Under a drone's nose, battery leads, two arm-hinge screws and an antenna need a weatherproof cover that radio waves pass through. Measured from the middle of the frame's front face, at the underside of the nose plate that closes the cover's top, the frame's outline is a half slot with 47.6 mm end radii centred 64 mm to each side; its M3 screws come forward at ±44 mm, 14 and 38 mm down; the hinge screws stand 114 mm out and 34 mm ahead, and reach 3.4 mm below the plate; and the antenna, 20 mm thick, hangs 42 mm down at 72 mm left and 50 mm ahead. The plate's front edge runs 66 mm ahead, and slants further forward from about 50 mm out. The ground lies 98 mm below the plate, the cover carries only wind and knocks, and 120 are made a year.

The cover needs a round nose, a bulb and two side pockets in one skin. That would be a costly mould for 120 a year, so I sinter it from PA12, which also lets the antenna work through it.

The wall is 1.6 mm. The frame's half-slot outline runs forward for 20 mm and then turns through a quarter circle, so the skin meets the frame flush. A bead of silicone, which peels off again, seals it to frame and plate. Top and rear are open, which lets loose powder out and leads in.

A bulb of 36 mm radius, leaning 8 degrees forward, surrounds the antenna and ends 7.5 mm above the ground. A small lid closes it where it stands ahead of the nose plate. Shallow pockets, 8.4 mm deep inside, cover the hinge screws.

Two posts of 9 x 8 mm take threaded inserts for the four frame screws. Water leaves through 2.5 mm holes in the floor and at the bulb's lowest point. The skin also has a shallow slot in front and two flat pads below.

CAD program (build123d, mm):

```python
"""Chin: the cover under the nose. The brief's datum lies at (0, -140, 98); forward is -y, and left is +x. The front plate is the brief's nose plate."""

from functools import cache
from build123d import *

PLATE_T = 2
DECK_Z = 138  # underside of the plate on top of the frame
HINGE_GAP = 38  # between the two plates of a hinge
FRONT_PLATE_TOP = DECK_Z - HINGE_GAP
FRONT_PLATE_Z = FRONT_PLATE_TOP - PLATE_T
BELLY_TOP = 50
FRAME_FRONT = -140
CHIN_WALL = 1.6
FRAME_OUTER = 69
NOSE_Y = -206
CHIN_X, CHIN_Y, CHIN_R = 64, -160, 47.6
CHIN_RECESS, CHIN_RECESS_Z, CHIN_RECESS_Y = 31, (80, 86), -203  # the slot in the chin's front: its width, edges and floor
RADOME_AT, RADOME_R, RADOME_NECK, RADOME_DROP, RADOME_LEAN = (72, -190), 36, 24, 55, 8


def both(points):
    """Each point, and its mirror image on the right side."""
    return [(side * x, *rest) for x, *rest in points for side in (1, -1)]


CHIN_TIES = both([(44, 60), (44, 84)])  # x and z
CHIN_PADS, CHIN_PAD = both([(23, -150)]), (21, 14, 1.2)
DRAIN_D, CHIN_DRAINS = 2.5, both([(7, -150)])
INSERT_L = {2: 3, 2.5: 4, 3: 4, 4: 6, 6: 6}
UNDER = (Align.CENTER, Align.CENTER, Align.MAX)
UP = (0, 0, 1)
DOWN = (0, 0, -1)
AFT = (0, 1, 0)
RIGHT = (-1, 0, 0)


def facing(point, way):
    """A place whose z axis points this way."""
    return Plane(point, z_dir=way).location


def level(points, z, way=UP):
    return [facing((x, y, z), way) for x, y in points]


def across(points, y, way):
    return [facing((x, y, z), way) for x, z in points]


def spot(place, x=0, y=0, z=0):
    return tuple((place * Pos(x, y, z)).position)


def block(xs, ys, zs, mode=Mode.ADD):
    """A box between limits, in the part being built."""
    with Locations((sum(xs) / 2, sum(ys) / 2, sum(zs) / 2)):
        Box(*[abs(b - a) for a, b in (xs, ys, zs)], mode=mode)


def holes(places, diameter, depth):
    """Holes into the part being built, from places that face out of it."""
    with Locations(*places):
        Cylinder(diameter / 2, depth, align=UNDER, mode=Mode.SUBTRACT)


def insert_holes(places, size, spare=1.5):
    holes(places, size + 1, INSERT_L[size] + spare)


def chin_section(inset=0):
    """Across the lower nose, hanging from the front plate."""
    with BuildSketch() as section:
        with Locations((0, FRONT_PLATE_Z)):
            SlotCenterToCenter(2 * CHIN_X, 2 * (CHIN_R - inset))
            Rectangle(4 * CHIN_X, 2 * CHIN_R, align=(Align.CENTER, Align.MAX), mode=Mode.INTERSECT)
    return section.sketch


RADOME = Pos(*RADOME_AT, FRONT_PLATE_Z) * Rot(-RADOME_LEAN, 0, 0)


def chin_form(inset):
    """The rounded lower nose, with the radome: the bulb round the antenna, on the left."""
    with BuildPart() as radome:
        r, neck = RADOME_R - inset, RADOME_NECK - inset
        with BuildSketch(Plane.XZ):
            with BuildLine():
                Polyline((0, -RADOME_DROP - r), (0, 8), (neck - 2, 8))
                Spline((neck - 2, 8), (r, -RADOME_DROP), tangents=((0.3, -1), (0, -1)))
                RadiusArc((r, -RADOME_DROP), (0, -RADOME_DROP - r), r)
            make_face()
        revolve(axis=Axis.Z)
    with BuildPart() as form:
        section = Plane.XZ.offset(-CHIN_Y) * chin_section(inset)
        extrude(section, CHIN_Y - FRAME_FRONT)
        revolve(section.face(), Axis((0, CHIN_Y, FRONT_PLATE_Z), RIGHT), 90)
        with BuildSketch(Plane.XY.offset(FRONT_PLATE_Z)):  # covers of the pivots' lower ends
            with Locations(*both([(103, -177)])):
                RectangleRounded(40 - 2 * inset, 26 - 2 * inset, 7 - inset)
        extrude(amount=inset - 10)
        add(RADOME * Rot(0, 0, 120) * radome.part)
        block((-CHIN_RECESS / 2 - inset, CHIN_RECESS / 2 + inset), (CHIN_Y - CHIN_R, CHIN_RECESS_Y + inset), (CHIN_RECESS_Z[0] - inset, CHIN_RECESS_Z[1] + inset), Mode.SUBTRACT)
        split(bisect_by=Plane.XY.offset(FRONT_PLATE_Z), keep=Keep.BOTTOM)
    return form.part


@cache
def make_chin():
    with BuildPart() as chin:
        add(chin_form(0))
        with BuildPart(mode=Mode.SUBTRACT):
            add(chin_form(CHIN_WALL))
            block((-FRAME_OUTER, 2 * RADOME_AT[0]), (NOSE_Y + 1.2, NOSE_Y - RADOME_R), (FRONT_PLATE_Z - CHIN_WALL, FRONT_PLATE_Z), Mode.SUBTRACT)  # a lid where the radome stands ahead of the plate
        for side in (1, -1):  # posts for the screws from the frame
            x, top = side * CHIN_TIES[0][0], CHIN_TIES[-1][1] + 4.5
            block((x - 4.5, x + 4.5), (FRAME_FRONT - 8, FRAME_FRONT), (BELLY_TOP + 1.5, top))
        bottom = FRONT_PLATE_Z - CHIN_R
        with BuildSketch(Plane.XY.offset(bottom)):
            with Locations(*CHIN_PADS):
                RectangleRounded(*CHIN_PAD[:2], 1.5)
        extrude(amount=-CHIN_PAD[2])
        x, y, z = spot(RADOME, z=-RADOME_DROP)  # weep holes at the lowest places
        holes([*level(CHIN_DRAINS, bottom, DOWN), facing((x, y, z - RADOME_R - 1), DOWN)], DRAIN_D, 4)
        insert_holes(across(CHIN_TIES, FRAME_FRONT, AFT), 3)
    return chin.part


result = make_chin()
```
